A driven wheel on our guided vehicle is carried by a swinging steel plate, and this part is the plate's hub. It must hold the plate square while it swings ±4° on a fixed 16 mm pin.

Measure from the plate's mid-plane. The plate is 12 mm thick with a 26 mm hole. A fork's cheeks stand 26.25 mm to each side. Two flanged bushes run on the pin: 16 mm bore, 18 mm outside, 16 mm long behind a flange 1 mm thick and 24 mm across.

The wheel's tread is 160 mm behind the pin, 48 mm below it and 50 mm to one side of the plate. It pushes up with as much as 533 N, forward with 426 N, or sideways with 320 N. Indoor dust, no washing. We need 400 a year.

A sideways push on the wheel is the hardest case: 320 N × 160 mm = 51 N m tries to turn the plate off square. The same push acts 48 mm below the pin, and the wheel's upward load 50 mm to the side, so they also tilt the plate with up to 320 × 48 + 533 × 50 = 42,000 N mm, or 42 N m. Together that is √(51.2² + 42²) = 66.2 N m. The bushes should therefore sit as far apart as the fork allows. A 50 mm hub with two 1 mm flanges fills 52 of the 52.5 mm. The bushes' centres are then 34 mm apart, and this puts 66,200/34 = 1.95 kN on each.

The hub is turned from S235 bar and welded into the plate. Free-cutting steel would turn faster, but its sulphur and lead make poor welds.

The outside is 25.9 mm, an easy fit in the 26 mm hole. With an 18 mm bore the wall is just under 4 mm. The bushes start only 3 mm beyond the plate's faces, where welding heat distorts the bore, so it is reamed after welding. Chamfers of 1.5 mm at 45° lead the bushes in and make room for their flanges: a bush is rounded by about 1 mm where its flange begins, so a chamfer of 0.5 mm would be 0.5 mm short and the flange couldn't lie flat on the hub. Each flange bears on a flat ring from 21 to 24 mm across.

CAD program (build123d, mm):

```python
"""Pivot boss."""

from build123d import *

BOSS_D, BOSS_L, BOSS_BORE = 26, 50, 18
BORE_CHAMFER = 1.5  # clears the rounded root of a bush's flange, about 1 mm


def half_section(steps):
    """Half the section of a turned piece about z, from (diameter, z) or (diameter, z, chamfer)."""
    with BuildSketch(Plane.XZ) as section:
        points = [Vector(s[0] / 2, s[1]) for s in steps]
        outline = []
        for k, (p, s) in enumerate(zip(points, steps)):
            outline += [p + (q - p).normalized() * s[2] for q in (points[k - 1], points[(k + 1) % len(points)])] if len(s) > 2 else [p]
        Polygon(*outline, align=None)
    return section.sketch


with BuildPart() as boss:
    revolve(half_section([(BOSS_BORE, -BOSS_L / 2, BORE_CHAMFER), (BOSS_D - 0.1, -BOSS_L / 2, 0.5), (BOSS_D - 0.1, BOSS_L / 2, 0.5), (BOSS_BORE, BOSS_L / 2, BORE_CHAMFER)]), Axis.Z)

result = boss.part
```
